Lights the front left corner of a delivery robot: it covers a row of LEDs and carries their circuit board.

- Shell: upright, 3 mm thick, flat in front, then round a corner of 85 mm radius that starts 52 mm from the window's inner end.
- Window, seen along the light: 22 high, 140 long below and 155 above, corners rounded at 9, the upper outer one at 7. Its chord starts on the shell's outer face at the inner end and runs back at 27 degrees to the front.
- The outside must continue the shell's surface.
- The board is 110 long, starts 20 mm along the chord, and its front lies in the chord's plane. Two 2.9 mm tapping screws hold it, 35 and 115 mm along the chord and 15.5 below the window's middle. They reach 8 mm past the board.
- Even, soft light; no outside load, as a bumper stands further out.
- Glued in from behind.
- 300 a year.

The surface has to follow a flat and a corner, with screw bosses at a slant to both. For 300 a year I print it in translucent resin, which needs no mould and no common draw direction.

The lens fills the window with 0.3 mm of gap all round and ends flush outside. Behind the shell a flange, 2 mm thick and 6 mm wide, gives the glue its seat and hides the gap. Through the window the resin is thus 5 mm thick, which helps to blur the single LEDs.

The board is flat and the skin bulges away from it, so the two bosses differ: about 22 mm long near the front and 32 mm near the side. This distance also spreads the light. Each boss is 7 mm across with a 2.4 mm pilot hole, 10 mm deep, for a screw that reaches in 8. The flange widens round both bosses.

The brief puts the board's front in the chord's plane, but there the resin would lie behind the LEDs over the window's first 11 mm (5 / sin 27°), and no direct light would reach it. So I depart from the brief: the bosses hold the board 10 mm further back, and the robot's layout must leave it that room.

The board itself must change too: at 110 mm long, and starting 20 mm along the chord, it leaves both ends of the window dim. I ask its designer for a board that starts at the window's inner end and is 148 mm long, so that its LEDs run the window's whole length; its two screws stay where they are along the chord. The gap from LEDs to resin is then 4 mm at the inner end but 38 mm in the middle, and equal LEDs would make the ends much brighter. So they must stand no more than 4 mm apart at the inner end, and be dimmed towards both ends; a lit sample then has to show how even it looks.

The part in build123d (millimetres):

```python
"""Left diffuser, drawn in its place on the robot.

z is up, the robot faces -y, +x is its left, and the origin lies on the floor between the drive wheels.
The window's inner end is at x = 85, y = -256, and its middle at z = 193.
"""

import math
from functools import cache
from build123d import *

WALL = 3  # thickness of the shell
SIDES = (1, -1)  # left, right
BASE_END = 256
BASE_HALF = 222  # across the corners
BASE_BOW = 243  # across the middle
BASE_R = 85
SEAM_DRAFT = 1.6  # the halves meet in a slight crease
SHELL_LOW = 52
SHELL_TOP = 272
SHOULDER = [(222, 0, 0), (232, 0.04, 0.25), (242, 0.2, 0.5), (252, 0.47, 0.65), (262, 0.76, 0.62), (SHELL_TOP, 1, 0.55)]  # height, share of the way in, slope
NECK_HALF, NECK_BOW = 213, 219.5  # at the shoulder's top
NECK_END = {-1: 254, 1: 252}
NECK_R = {-1: 76, 1: 66}
LIGHT_X, LIGHT_Z, LIGHT_ANGLE = 85, 193, 27  # inner end of a light strip, and the slant of its chord
LIGHT_HIGH, LIGHT_LOWER, LIGHT_UPPER = 22, 140, 155  # height, and length of its lower and upper edge
LIGHT_FLANGE = 6
LIGHT_BOSSES = [(35, -15.5), (115, -15.5)]
LIGHT_BACK = 10  # from the chord back to the board's front, so that all the resin in the window lies ahead of the LEDs


def tan(degrees):
    return math.tan(math.radians(degrees))


def rounded(corners):
    """An outline from (x, y, radius) corners."""
    with BuildSketch() as outline:
        with BuildLine():
            Polyline(*[corner[:2] for corner in corners], close=True)
        make_face()
        for x, y, radius in corners:
            if radius:
                fillet(outline.vertices().sort_by_distance((x, y, 0))[0], radius)
    face = outline.sketch.face()
    return face if face.normal_at().Z > 0 else -face


def base_plan(end, share=0, inset=0, slope=0, past=0):
    """Front or rear half of the base's outline, a share of the way in to the shoulder's top; past runs it on beyond the seam."""
    def blend(low, high):
        return low + (high - low) * share - inset

    half, length, r = blend(BASE_HALF, NECK_HALF), blend(BASE_END, NECK_END[end]), blend(BASE_R, NECK_R[end])
    bow = blend(BASE_BOW, NECK_BOW) - inset * (math.hypot(1, slope) - 1)
    seam = math.radians(SEAM_DRAFT)
    cx, cy = half - r, length - r
    flank = ((bow - cx) ** 2 + cy**2 - r**2) / (2 * ((bow - cx) * math.cos(seam) - cy * math.sin(seam) - r))
    start, meet = math.asin(math.sin(seam) - past / flank), math.asin((cy + flank * math.sin(seam)) / (flank - r))
    side_arc = [(bow + flank * (math.cos(a) - math.cos(seam)), flank * (math.sin(a) - math.sin(seam))) for a in (start, (start + meet) / 2, meet)]
    corner_arc = [(cx + r * math.cos(a), cy + r * math.sin(a)) for a in (meet, meet / 2 + math.pi / 4, math.pi / 2)]
    with BuildSketch() as plan:
        with BuildLine():
            for side in SIDES:
                for arc in (side_arc, corner_arc):
                    ThreePointArc(*[(side * x, end * y) for x, y in arc])
            for x, y in (side_arc[0], corner_arc[-1]):
                Line((x, end * y), (-x, end * y))
        make_face()
    return plan.sketch.face()


def base_wall(end, inset, low=SHELL_LOW, past=0):
    """The upright part of a half base, below its shoulder."""
    return Solid.extrude(Plane.XY.offset(low) * base_plan(end, inset=inset, past=past), (0, 0, SHOULDER[0][0] - low))


def light_plane():
    """The chord of the left light strip: x along it, y up, z outward."""
    return Plane((LIGHT_X, -BASE_END, LIGHT_Z), x_dir=(1, tan(LIGHT_ANGLE), 0), z_dir=(tan(LIGHT_ANGLE), -1, 0))


def light_outline(grow=0):
    high = LIGHT_HIGH / 2
    outline = rounded([(0, -high, 9), (LIGHT_LOWER, -high, 9), (LIGHT_UPPER, high, 7), (0, high, 9)])
    return Face(outline.outer_wire().offset_2d(grow)) if grow else outline


def light_window(grow=0):
    return Solid.extrude(light_plane().offset(-20) * light_outline(grow), light_plane().z_dir * 60)


@cache
def make_left_diffuser():
    outside, inside, behind = (base_wall(-1, inset) for inset in (0, WALL, WALL + 2))
    with BuildPart() as diffuser:
        add(light_window(LIGHT_FLANGE))
        with BuildSketch(light_plane()):
            with Locations(*LIGHT_BOSSES):
                Circle(3.5)
        extrude(amount=40)
        add(behind, mode=Mode.SUBTRACT)
        with BuildSketch(light_plane().offset(-LIGHT_BACK)):  # bosses for the light board
            with Locations(*LIGHT_BOSSES):
                Circle(3.5)
        extrude(amount=40)
        add(inside, mode=Mode.INTERSECT)
        add((light_window(-0.3) & outside) - inside)
        with BuildSketch(light_plane().offset(-LIGHT_BACK)):
            with Locations(*LIGHT_BOSSES):
                Circle(1.2)
        extrude(amount=10, mode=Mode.SUBTRACT)
    return diffuser.part


result = make_left_diffuser()
```
